- The lever that one finger squeezes to drop the tips from a pipette. With a long link it forms a knee that straightens.
- Datum: the fixed pivot; a runs toward the tips, h away from the handle.
- Pivot: 2 mm pin in a bracket's slot, 2.7 mm wide, floor at h −2.8, from a −2.9 to 13.5.
- The bracket's top rises from h −0.5 at a 23.5 to h 2.9 at a −4.2.
- Knee: 2 mm pin at a 15, h 12.5, fixed in the long link. That link's fork has a 2.7 mm gap, and cheeks rounded to 2.8 mm about the pin.
- Movement: 29° toward the handle.
- Load: the finger presses with up to 30 N near a 11, h 12.6. The long link then pushes back with 39 N about halfway through the swing: 38 along the handle and 8 away from it. If the finger still presses as hard at the end of the swing, it is 79 N: 78 along and 10 away.
- It should be comfortable for hundreds of squeezes a day, in either hand.
- Wiped with 70 % ethanol. Yearly need: 5,000.

A finger wants a broad surface, while the two forks leave only 2.7 mm. So the lever has two thicknesses: a 2.4 mm web that runs in both forks with 0.15 mm on each side, and a 6 mm wide saddle on top.

The saddle is a hollow about 20 mm long with rounded edges, the same from either side. It begins about 0.3 mm clear of the long link's round cheeks, so the knee can bend freely. The finger sits some 16.7 mm from the pivot and moves 8.5 mm in the 29° swing.

Both holes are 2.2 mm, loose on their pins, and the web itself is the bearing. I use acetal because it runs on steel pins without grease and stands ethanol. About halfway the pivot carries √(38² + (30 − 8)²) = 44 N, or 44 / (2 x 2.4) = 9 MPa, which is modest for short, slow strokes. At the end, with the knee almost straight, it carries up to √(78² + (30 − 10)²) = 81 N, or 17 MPa. The lever stands still by then, and acetal yields only at about 65 MPa.

The web lies in the middle of the saddle's width and the holes run across it, so a two-part mould pulls straight along the pins.

CAD program (CadQuery, mm):

```python
"""Horn link.

The pivot lies at (181.5, 14), not at the origin: x = 181.5 - a, y = 14 + h, and z runs along the pins from the middle of the width.
"""

import cadquery as cq

PIVOT = (181.5, 14)
KNEE = (166.5, 26.5)
LINK_Z = 3
WEB_Z = 1.2
KNEE_R = 2.8
PIN_FREE = 2.2

# the finger saddle
saddle = (
    cq.Workplane("XY", origin=(0, 0, -LINK_Z))
    .moveTo(169.5, 27.3)
    .threePointArc((180, 23), (189, 24.1))
    .radiusArc((189.8, 21.9), 1.2)
    .threePointArc((180, 20.7), (169.1, 24.6))
    .lineTo(169.7, 26)
    .close()
    .extrude(2 * LINK_Z)
    .faces("<Z or >Z")
    .edges()
    .fillet(0.4)
)

web_plane = cq.Workplane("XY", origin=(0, 0, -WEB_Z))
web = (
    web_plane
    .polyline([(165.4, 24.1), (170.5, 21), (174.6, 19.2), (176.3, 16.2), (180, 12.4), (183.7, 14), (183.6, 17), (184.2, 18.8),
               (188, 22), (180, 21.8), (174, 23.4), (168, 27.5)])
    .close()
    .extrude(2 * WEB_Z)
    .union(web_plane.pushPoints([KNEE]).circle(KNEE_R).extrude(2 * WEB_Z))
    .union(web_plane.pushPoints([PIVOT]).circle(2.4).extrude(2 * WEB_Z))
)

result = (
    saddle.union(web)
    .faces(">Z")
    .workplane(origin=(0, 0, 0))
    .pushPoints([KNEE, PIVOT])
    .hole(PIN_FREE)
)
```
